We need the lever between handle and diaphragm link of a hand bilge pump. Datum: hinge axis, X along the handle toward the hand, Z square to it. An 8 mm hinge pin spans two cheeks 39.6 mm apart. The handle, a 19 mm tube, lies at Z -16 and must pull out by hand. The link's eye is 8 mm wide, radius 7.5, on a 6 mm pin at X -70.3, Z 26.3. The handle swings from 6° to 46° above the mounting surface; inboard is a 39 mm wide channel. At 46° the piece must land flat on a floor 41.3 below the hinge; at 6°, on an upright wall 17 mm inboard, whose top is 34 below. Rubber hangs close over the arm's root with the handle up. The hand gives up to 200 N at X 253, the link 680 N. Salt water; 20,000 a year.

Bending rules this part: 200 N at 253 mm is 51 Nm through the hinge. I use nylon with 30% glass, injection moulded, and shape the arm as an I-section 32 mm wide with a 3.2 mm web and flanges. The lower flange runs on to the socket. The arm's top dips behind the hub to leave room for the rubber.

The socket holds 44 mm of tube. Over that length the tube presses the mouth with about 200 x 265/42.5 = 1,250 N, so the mouth has a thicker rim, 34.5 mm across. Four parallel lands guide the tube at 19.2 mm; the flutes between them carry the draft.

The hub is 39.2 mm long. Its bore is cored and then drilled to 8.2, since a drafted hole would bear only in its middle.

The arm narrows to a 16.6 mm fork with an 8.2 mm slot. Heel and sole are flats that lie square on their stops.

The part in CadQuery (millimetres):

```python
"""Rocker."""

from math import acos, atan2, cos, degrees, hypot, radians, sin, tan
import cadquery as cq

WALL, RIB, DRAFT, CORE_DRAFT = 3.5, 3.2, 1, 0.6
FOOT_R = 13.5
LEG_DRAFT = 0.75
FRONT_Y = 34
HINGE_Z = 45
RAISED, SWING_DOWN, SWING_UP = 27.5, 21.5, 18.5
HINGE_D, PIVOT_D, PLAY = 8, 6, 0.2
SOCKET_DROP, SOCKET_D, SOCKET_FLOOR, SOCKET_MOUTH, RIM_D, RIM_W = 16, 30, -12, 32, 34.5, 6
HEAD_HALF, HEAD_FRONT, HEAD_LOW, HUB_R = 16, 10, -34, 7.7
HEEL_X, HEEL_LOW, HEEL_TOP, KNEE, NECK_BLEND, SOLE = -21, -37, -22, (-14, 0), 10, 6
SOCKET_LEAD, FLUTE_W = 1.5, 5
ARM, ARM_BEND, TIP_R, FORK_HALF, FORK_DEEP = 75, 20.5, 9, 8.3, 14
EYE_W = 8
TUBE_D = 19


def slope(angle):
    return tan(radians(angle))


def polar(radius, angle):
    return radius * cos(radians(angle)), radius * sin(radians(angle))


TIP = polar(ARM, 180 - ARM_BEND)
LOWERED, LIFTED = RAISED - SWING_DOWN, RAISED + SWING_UP
CHEEK_Y = FRONT_Y - FOOT_R
HUB_HALF = CHEEK_Y - (HINGE_Z + HUB_R) * slope(LEG_DRAFT) - PLAY


def tangent(point, centre, radius, side):
    """Where a line from the point touches the circle."""
    dx, dy = point[0] - centre[0], point[1] - centre[1]
    x, y = polar(radius, degrees(atan2(dy, dx) + side * acos(radius / hypot(dx, dy))))
    return centre[0] + x, centre[1] + y


def drafted(sketch, start, height):
    """The sketch extruded towards -y from y = start, narrowing with the draft, and its mirror image"""
    solids = []
    for face in sketch:
        near = face.outerWire()
        far = near.offset2D(-height * slope(DRAFT), "intersection")[0]
        solids.append(cq.Solid.makeLoft([near, far.moved(cq.Location((0, 0, height)))], True))
    place = cq.Plane.named("XZ", origin=(0, start, 0)).location
    return cq.Workplane(obj=cq.Compound.makeCompound(solids).moved(place)).mirror("XZ", union=True)


def fork_core(length=30):
    """The slot of the rocker's fork"""
    width = EYE_W + PLAY
    return (
        cq.Workplane(cq.Plane(origin=(TIP[0] + FORK_DEEP, 0, TIP[1]), xDir=(0, 1, 0), normal=(-1, 0, 0)))
        .rect(width, 6 * TIP_R)
        .workplane(offset=length)
        .rect(width + 2 * length * slope(CORE_DRAFT), 6 * TIP_R)
        .loft(ruled=True)
    )


def socket_core():
    """Four parallel lands guide the tube, the flutes between them have draft, and the mouth has a lead-in"""
    bore = (TUBE_D + PLAY) / 2
    mouth = SOCKET_MOUTH - SOCKET_FLOOR
    floor = (SOCKET_FLOOR, 0, -SOCKET_DROP)
    spread = mouth * slope(CORE_DRAFT)

    def flute(angle):
        return (
            cq.Workplane("YZ", origin=floor)
            .transformed(rotate=(0, 0, angle))
            .rect(2 * TUBE_D, FLUTE_W)
            .workplane(offset=mouth)
            .rect(2 * TUBE_D, FLUTE_W + 2 * spread)
            .loft(ruled=True)
        )

    cone = cq.Solid.makeCone(bore + 0.05, bore + 0.05 + spread, mouth, cq.Vector(*floor), cq.Vector(1, 0, 0))
    guide = (
        cq.Workplane("XY", origin=floor)
        .polyline([(0, 0), (0, bore), (mouth - SOCKET_LEAD, bore), (mouth + 1, bore + SOCKET_LEAD + 1),
                   (mouth + 2, bore + SOCKET_LEAD + 1), (mouth + 2, 0)])
        .close()
        .revolve(360, (0, 0, 0), (1, 0, 0))
    )
    return flute(45).union(flute(-45)).intersect(cq.Workplane(obj=cone)).union(guide)


# Heel and sole lie flat on their stops
instep, shoulder = (HEEL_X + (HEEL_TOP - HEEL_LOW) * slope(LOWERED + DRAFT), HEEL_TOP), (HEAD_FRONT, -8)
toe = cq.Vector(*TIP) + cq.Vector(*polar(TIP_R, -90 - LIFTED))
sole = toe + cq.Vector(*polar(SOLE, -LIFTED))
back, front = tangent(KNEE, (0, 0), HUB_R, -1), tangent(shoulder, (0, 0), HUB_R, 1)
top = tangent(KNEE, TIP, TIP_R, 1)
profile = (
    cq.Workplane("XY")
    .moveTo(toe.x, toe.y)
    .lineTo(sole.x, sole.y)
    .lineTo(*instep)
    .lineTo(HEEL_X, HEEL_LOW)
    .lineTo(HEEL_X / 2, HEEL_LOW)
    .lineTo(HEAD_FRONT, HEAD_LOW)
    .lineTo(*shoulder)
    .lineTo(*front)
    .threePointArc((0, HUB_R), back)
    .lineTo(*KNEE)
    .lineTo(*top)
    .threePointArc((TIP[0] - TIP_R, TIP[1]), (toe.x, toe.y))
    .close()
)
outline = (
    cq.Sketch()
    .face(profile.val())
    .vertices(cq.selectors.NearestToPointSelector((*KNEE, 0)) + cq.selectors.NearestToPointSelector((*instep, 0)))
    .fillet(NECK_BLEND)
    .reset()
)

# The arm's lower flange runs on to the socket, and a rib at the socket's floor props the knee
lean = degrees(atan2(instep[1] - sole.y, instep[0] - sole.x))
flange = cq.Location((*instep, 0), (0, 0, 1), lean) * cq.Location((0, (RIB + 0.1) / 2, 0))
pockets = (
    cq.Sketch()
    .face(next(iter(outline)).outerWire().offset2D(-RIB, "intersection")[0])
    .circle(HUB_R, mode="s")
    .push([flange])
    .rect(2 * ARM, RIB + 0.1, mode="s")
    .reset()
    .push([(SOCKET_FLOOR - (RIB + 0.4) / 2, 0)])
    .rect(RIB + 0.4, 2 * (2 - HEEL_TOP), mode="s")
    .reset()
    .push([TIP])
    .rect(2 * (FORK_DEEP + RIB), ARM, mode="s")
    .reset()
)
cheeks = cq.Sketch().push([TIP]).rect(2 * FORK_DEEP, ARM).reset()

# An I-section arm, thinned at the fork, and the hub
hub = (
    cq.Workplane("XZ", origin=(0, -HEAD_HALF, 0))
    .circle(HUB_R - 0.5)
    .extrude(HUB_HALF - HEAD_HALF, taper=DRAFT)
)
rocker = (
    drafted(outline, 0, HEAD_HALF)
    .union(hub)
    .union(hub.mirror("XZ", (0, 0, 0)))
    .cut(drafted(pockets, HEAD_HALF, HEAD_HALF - RIB / 2))
    .cut(drafted(cheeks, HEAD_HALF, HEAD_HALF - FORK_HALF))
)

# Socket with a rolled rim
inner, neck = TUBE_D / 2 + RIB, HEAD_FRONT - 0.5
socket = (
    cq.Sketch()
    .polygon([(SOCKET_FLOOR - WALL, 0), (SOCKET_MOUTH, 0), (SOCKET_MOUTH - 0.3, RIM_D / 2),
              (SOCKET_MOUTH - RIM_W + 0.3, RIM_D / 2), (SOCKET_MOUTH - RIM_W, SOCKET_D / 2), (neck, SOCKET_D / 2),
              (neck - 0.5, inner), (SOCKET_FLOOR - WALL + 0.3, inner), (SOCKET_FLOOR - WALL, 0)])
    .vertices(">Y")
    .fillet(2.2)
    .reset()
)
rocker = (
    rocker.union(
        cq.Workplane("XY", origin=(0, 0, -SOCKET_DROP)).placeSketch(socket).revolve(360, (0, 0, 0), (1, 0, 0))
    )
    .cut(socket_core())
    .cut(fork_core())
)

# The pivot's bore is cored; the hinge's is drilled straight, so that its pin bears at the ends of the hub
pivot_r = (PIVOT_D + PLAY) / 2
pivot = cq.Solid.makeCone(
    pivot_r, pivot_r + HUB_HALF * slope(CORE_DRAFT), HUB_HALF, cq.Vector(TIP[0], 0, TIP[1]), cq.Vector(0, -1, 0)
)
rocker = rocker.cut(cq.Workplane(obj=pivot).mirror("XZ", union=True)).cut(
    cq.Workplane("XZ").circle((HINGE_D + PLAY) / 2).extrude(HUB_HALF, both=True)
)

result = rocker
```
